- Right half of a model aeroplane's V-tail: it steadies the aircraft, and its rear part must move for pitch control.
- Position: 34° above level. Its tip lies about 143 mm out along the panel from the V's centre line, for a tail 240 mm wide.
- Datum: front end of the seat on the V's centre line. The fuselage's V-shaped seat is 80 mm long and lies 4.5 mm below the panel's mid-plane.
- Left half: meets it on the aircraft's centre plane.
- Fairing: 73.5 × 19 mm, starting 4 mm aft, its flat rim 14.5 mm above the V's centre line.
- Horn: a 2.8 mm peg goes through the moving part, 64 mm aft and 35 mm out. A rod moves its ball, 7.6 mm above the upper face, by 3 mm each way; about 20° is wanted.
- Air load 0.3 N. Weight here must be balanced in the nose.
- 50,000 a year.

A flat panel of EPP, 5 mm thick, is enough. The 0.3 N acts some 53 mm outside the moving part's inner end, where 44 mm of fixed chord remain: 16 N·mm / 185 mm³ = 0.09 MPa, a fraction of what the foam bears. Steam moulding makes panel and moving part in one shot.

The elevator takes the span from 27.5 to 97 mm, about 15 mm deep, with 1 mm gaps at its ends. A separate hinge would add weight and handwork, so the foam itself bends in a web 0.6 mm thick and 2 mm wide, which the closing mould presses dense. I put the web near the upper face. That gives the rod a lever of 7.6 + 0.7 = 8.3 mm, so 3 mm turns the elevator by 21°. A bevelled groove below leaves room for 25°.

At the root the panel thickens into half a saddle, which fills the seat, carries on the fuselage's back and has a recess for the fairing.

CAD program (CadQuery, mm):

```python
"""Right tail, in its panel's own frame: x forward, square to the hinge; y along the hinge, with the tip toward -y; z out of the upper face.

The origin lies on the V's centre line, 55.7 mm aft of the brief's datum.
"""

import math
import cadquery as cq

DRAFT = 1.0  # degrees, mouldings and foam pockets
FUSELAGE = [
    (-142, 10.2, 55.8, 76.2, 66, 2.6, 2.6), (-125, 14, 51.5, 79.5, 65, 2.8, 2.8), (-100, 17, 49, 82, 64, 3.0, 3.1),
    (-60, 18, 47.5, 83.5, 63, 3.2, 3.5), (-10, 19, 47, 84, 62, 3.2, 3.6), (45, 20, 47, 86, 62, 2.7, 3.6),
    (70, 20.5, 47, 85.5, 62, 2.6, 3.6), (100, 20.5, 47, 83.5, 61, 2.7, 3.6), (120, 20.5, 47, 83.5, 60.5, 2.7, 3.6),
    (140, 20.5, 47, 87, 60, 2.6, 3.6), (160, 21, 47.5, 93.5, 59.5, 2.5, 3.6), (181, 22, 48.5, 97.5, 59, 2.4, 3.4),
    (202, 22.5, 50, 95.5, 59, 2.4, 3.1), (222, 20.5, 51.5, 87, 59, 2.3, 2.7), (240, 15, 53.5, 75.5, 59, 2.2, 2.4),
    (251, 9.5, 55, 67, 59, 2.1, 2.2), (259, 5.5, 56, 62.5, 59, 2.1, 2.1)]
NOSE_ROUND = 3
TAIL_Z, TAIL_ANGLE, TAIL_T = 63.5, 34, 5
TAIL_LEADING, TAIL_TRAILING = (-52.4, -0.255), (-119, -0.065)  # x at v = 0, and its change a mm of span
TAIL_SPAN, TAIL_FLARE = 143.5, [(15, 12), (19, 8.4), (22.5, 5.9), (26, 5)]  # root blend: v, thickness
SADDLE_REAR, SADDLE_FRONT, SADDLE_W = -128, -48.5, -4.4  # where the tail roots part from the fuselage
HINGE_X, HINGE_SWEEP, HINGE_GROOVE = -104.2, 3.4, 4.2
HINGE_WEB, HINGE_LAND = 0.6, 2  # the strip that bends: the closing mould coins its beads to a dense skin
HINGE_W = TAIL_T / 2 - 0.4 - HINGE_WEB / 2
ELEVATOR_FROM = 27.5
ELEVATOR_TO = 97
ELEVATOR_GAP = 1.0
HORN_AT = (-6.2, 35.5)
HORN_PEG = 2.8
FAIRING = [(-126, 4, 84), (-115, 7, 88.5), (-102, 8.8, 91.5), (-85, 9.6, 93), (-68, 9.6, 92), (-52.5, 9, 89.5)]  # x, half width, top
FAIRING_Z = 78
SLOPE = math.tan(math.radians(DRAFT))


def section(x, half, z0, z1, mid, above, below, slope):
    """A rounded outline across x, widest at the height mid; both halves lean in from there by slope."""
    edges = []
    for high, power in ((z1 - mid, above), (z0 - mid, below)):
        lean = min(slope * abs(high), 0.6 * half)
        turns = [k * math.pi / 400 for k in range(401)]
        rise = [abs(math.sin(t)) ** (2 / power) if 0 < k < 400 else 0 for k, t in enumerate(turns)]
        fine = [cq.Vector(x, (half - lean * r) * math.copysign(abs(math.cos(t)) ** (2 / power), math.cos(t)), mid + high * r)
                for t, r in zip(turns, rise)]
        run = [0]
        for a, b in zip(fine, fine[1:]):
            run.append(run[-1] + (b - a).Length)
        points = [fine[0]]
        for k in range(1, 12):
            s = run[-1] * k / 12
            i = sum(r <= s for r in run) - 1
            points.append(fine[i] + (fine[i + 1] - fine[i]) * ((s - run[i]) / (run[i + 1] - run[i])))
        points.append(fine[-1])
        ways = [cq.Vector(0, -lean, way * high).normalized() * (run[-1] / 12) for way in (1, -1)]
        edges.append(cq.Edge.makeSpline(points, tangents=ways, parameters=list(range(13)), scale=False))
    return cq.Wire.assembleEdges(edges)


def domed(row, depth):
    """Rows that close an end over depth, from its tip inward."""
    x, half, z0, z1, mid, *full = row
    return [(x + depth * (1 - math.sqrt(1 - f * f)), half * f, mid + (z0 - mid) * f, mid + (z1 - mid) * f, mid, *full)
            for f in (0.12, 0.3, 0.5, 0.7, 0.87, 0.97, 1)]


def even(rows, count):
    """Rows at even steps, on curves that pass through the given ones without overshoot."""
    steps = [math.hypot(b[0] - a[0], max(abs(v - u) for u, v in zip(a[1:4], b[1:4]))) for a, b in zip(rows, rows[1:])]
    rates = [[(v - u) / h for u, v in zip(a, b)] for a, b, h in zip(rows, rows[1:], steps)]
    slopes = [rates[0], *([2 * p * q / (p + q) if p * q > 0 else 0 for p, q in zip(a, b)] for a, b in zip(rates, rates[1:])), rates[-1]]
    out = []
    for i in range(count):
        s, k = i * sum(steps) / (count - 1), 0
        while k < len(steps) - 1 and s > steps[k]:
            s, k = s - steps[k], k + 1
        t, h = s / steps[k], steps[k]
        out.append(tuple((1 + 2 * t) * (1 - t) ** 2 * a + t * (1 - t) ** 2 * h * p + t * t * (3 - 2 * t) * b + t * t * (t - 1) * h * q
                         for a, b, p, q in zip(rows[k], rows[k + 1], slopes[k], slopes[k + 1])))
    return out


def inset(rows, wall):
    return [(x, half - wall, z0 + wall, z1 - wall, *rest) for x, half, z0, z1, *rest in rows]


def lofted(rows):
    return cq.Workplane(obj=cq.Solid.makeLoft([section(*row, 1.5 * SLOPE) for row in rows]))


def drafted(x0, x1, half, z0, z1, draft=DRAFT):
    """A block that has the given plan at z0 and narrows toward z1."""
    less = abs(z1 - z0) * math.tan(math.radians(draft))
    return (
        cq.Workplane("XY", origin=((x0 + x1) / 2, 0, z0))
        .rect(x1 - x0, 2 * half)
        .workplane(offset=z1 - z0)
        .rect(x1 - x0 - 2 * less, 2 * (half - less))
        .loft(ruled=True)
    )


def skin(x0, x1):
    """The fuselage's outer shape over the sections between x0 and x1."""
    rows = even(FUSELAGE[:-1] + domed(FUSELAGE[-1], -NOSE_ROUND)[::-1], 64)
    return lofted([row for row in rows if x0 < row[0] < x1])


def placed(body, place):
    return cq.Workplane(obj=body.val().moved(place))


def tail_section(v, thick, less=0):
    front = TAIL_LEADING[0] + TAIL_LEADING[1] * v + (thick - TAIL_T) / 3 - less
    rear, w = TAIL_TRAILING[0] + TAIL_TRAILING[1] * v - max(thick - TAIL_T, 0) / 3 + less, thick / 2
    edges = []
    for s in (1, -1):
        nose = [(front, v, 0), (front, v, s * 0.8 * w), (front - 4, v, s * w), (front - 12, v, s * w)]
        tail = [(rear + 7, v, s * w), (rear + 3, v, s * w), (rear, v, s * 0.7 * w), (rear, v, 0)]
        edges += [cq.Edge.makeBezier([cq.Vector(*p) for p in nose]),
                  cq.Edge.makeLine(cq.Vector(*nose[-1]), cq.Vector(*tail[0])),
                  cq.Edge.makeBezier([cq.Vector(*p) for p in tail])]
    return cq.Wire.assembleEdges(edges)


def fairing_body(wall=0):
    rows = inset([(x, half, 2 * FAIRING_Z - 4 - top, top, FAIRING_Z - 2, 3.2, 3.2) for x, half, top in FAIRING], wall)
    first, last = (rows[0][0] + wall, *rows[0][1:]), (rows[-1][0] - wall, *rows[-1][1:])
    return lofted(even(domed(first, 4 - wall) + rows[1:-1] + domed(last, wall - 5)[::-1], 40))


def make_left_tail():
    tail_plane = cq.Location((0, 0, TAIL_Z), (TAIL_ANGLE, 0, 0))
    # into the panel's own frame: y along the elevator's hinge, z out of its upper face
    from_panel = cq.Location((0, 0, 0), (0, 0, -HINGE_SWEEP)) * cq.Location((-HINGE_X, 0, 0))
    from_aircraft = from_panel * cq.Location((0, 0, 0), (-TAIL_ANGLE, 0, 0)) * cq.Location((0, 0, -TAIL_Z))

    # half of the saddle that continues the fuselage's back
    saddle = drafted(SADDLE_REAR, SADDLE_FRONT, 40, SADDLE_W, 25, draft=0.6)
    left_half = cq.Workplane("XY", origin=(-90, 0.03, TAIL_Z)).box(200, 200, 200, centered=(True, False, True))
    root = skin(-140, -35).intersect(placed(saddle, tail_plane)).intersect(left_half)

    # for the fairing
    seat = fairing_body(-0.15).intersect(drafted(-140, -40, 20, FAIRING_Z, 100))

    v0, top = TAIL_FLARE[-1][0], TAIL_T / 2
    panel = cq.Workplane(obj=cq.Solid.makeLoft(
        [tail_section(v0, TAIL_T), tail_section(TAIL_SPAN - 0.7, TAIL_T), tail_section(TAIL_SPAN, TAIL_T - 1.2, 0.5)], True))
    flare = cq.Workplane(obj=cq.Solid.makeLoft([tail_section(*row) for row in TAIL_FLARE]))
    above = cq.Workplane("XY", origin=(0, 0, SADDLE_W + 0.05)).box(500, 500, 100, centered=(True, True, False))
    keel = cq.Workplane("XY", origin=(-140, -10, -10)).box(100, 10, 10, centered=False)
    tail = (
        placed(panel, from_panel)
        .union(placed(flare, from_panel))
        .intersect(above)
        .union(placed(root, from_aircraft))
        .cut(placed(seat, from_aircraft))
        .cut(placed(keel, from_panel))  # relief at the keel
    )

    # the elevator's free ends
    for v in (ELEVATOR_FROM, ELEVATOR_TO):
        tail = tail.cut(cq.Workplane("XY", origin=(-20 + HINGE_GROOVE / 2, v, 0)).box(40, ELEVATOR_GAP, 2 * TAIL_T))

    # the hinge: a bevel from below and a line on top leave a thin web
    under, over, land = HINGE_W - HINGE_WEB / 2, HINGE_W + HINGE_WEB / 2, HINGE_LAND / 2
    hinge = (
        cq.Workplane("XZ", origin=(0, ELEVATOR_FROM, 0))
        .polyline([(-HINGE_GROOVE / 2, -top - 0.2), (HINGE_GROOVE / 2 - 0.1, -top - 0.2), (land + 0.1, under), (-land - 0.1, under)])
        .close()
        .polyline([(-land, over), (land, over), (land + 0.1, top + 0.2), (-land - 0.1, top + 0.2)])
        .close()
        .extrude(ELEVATOR_FROM - ELEVATOR_TO)
    )
    peg = cq.Workplane("XY").pushPoints([HORN_AT]).circle(HORN_PEG / 2 + 0.03).extrude(TAIL_T, both=True)
    return tail.cut(hinge).cut(peg)


def make_right_tail():
    return make_left_tail().mirror("XZ")


result = make_right_tail()
```
